The release coil of a 24 V holding brake, 650 turns of 0.4 mm enamelled wire giving off 22 W, needs a former that keeps the copper off the steel at up to 120 °C. It goes into a ring-shaped room between a 77 mm pole inside and a 109 mm pole outside, 14 mm deep from its closed end to the plane on which the armature rubs. Over the last 4 mm before that plane the outer pole's bore opens at 45° to 117 mm. The coil's leads leave outward, 6.5 mm from the closed end, and resin is poured in round the coil afterwards. Yearly need: 6,000.

PBT with 30% glass stays stiff at 120 °C, and at this volume the bobbin is injection moulded. Two side slides form the winding space, because the cheeks lock it into a plain two-part tool.

Every millimetre of plastic costs copper, so the walls are only 1.15 to 1.5 mm thick. The cheeks thin toward the rim, which lets the slides draw. Between them 10 mm remain at the core; neat layers up to 105 mm diameter take the 650 turns, with copper filling about two thirds. The corners at the core are rounded by 0.5 mm.

The bore is 77.3 mm and widens slightly toward the closed end for draft. The rim is 108.7 mm, so the bobbin drops in with 0.15 mm all round at the closed end's cheek. The other cheek stands where the outer pole opens out, 2 to 3.2 mm clear of it, and doesn't hold the resin in: a ring in the pouring jig must close that gap until the resin has set. At 13 mm long it stays 1 mm below the rubbing plane.

CAD program (FreeCAD, mm):

```python
"""Coil bobbin."""

import FreeCAD as App
import Part
from FreeCAD import Vector

LEAD = 0.5  # radius of the corners at the core
INNER_POLE_D = 77
OUTER_POLE_BORE = 109
BOBBIN_L = 13
BOBBIN_WALL = 1.3
BOBBIN_PLAY = 0.3


def half_section(points):
    corners = [Vector(x, 0, z) for x, z in points]
    return Part.Face(Part.makePolygon(corners + corners[:1]))


BOBBIN_CORE_D = INNER_POLE_D + BOBBIN_PLAY + 2 * BOBBIN_WALL + 0.2

bore_r, core_r, rim_r = (INNER_POLE_D + BOBBIN_PLAY) / 2, BOBBIN_CORE_D / 2, (OUTER_POLE_BORE - BOBBIN_PLAY) / 2
rim = BOBBIN_WALL - 0.15  # cheeks and bore are drafted
bobbin = half_section([(bore_r + 0.15, 0), (rim_r, 0), (rim_r, -rim), (core_r, -BOBBIN_WALL - 0.2), (core_r, BOBBIN_WALL + 0.2 - BOBBIN_L),
                       (rim_r, rim - BOBBIN_L), (rim_r, -BOBBIN_L), (bore_r, -BOBBIN_L)]).revolve(Vector(0, 0, 0), Vector(0, 0, 1), 360)
core_edges = [e for e in bobbin.Edges if isinstance(e.Curve, Part.Circle) and abs(e.Curve.Radius - core_r) < 0.01]
bobbin = bobbin.makeFillet(LEAD, core_edges)

result = bobbin
Part.show(result)
```
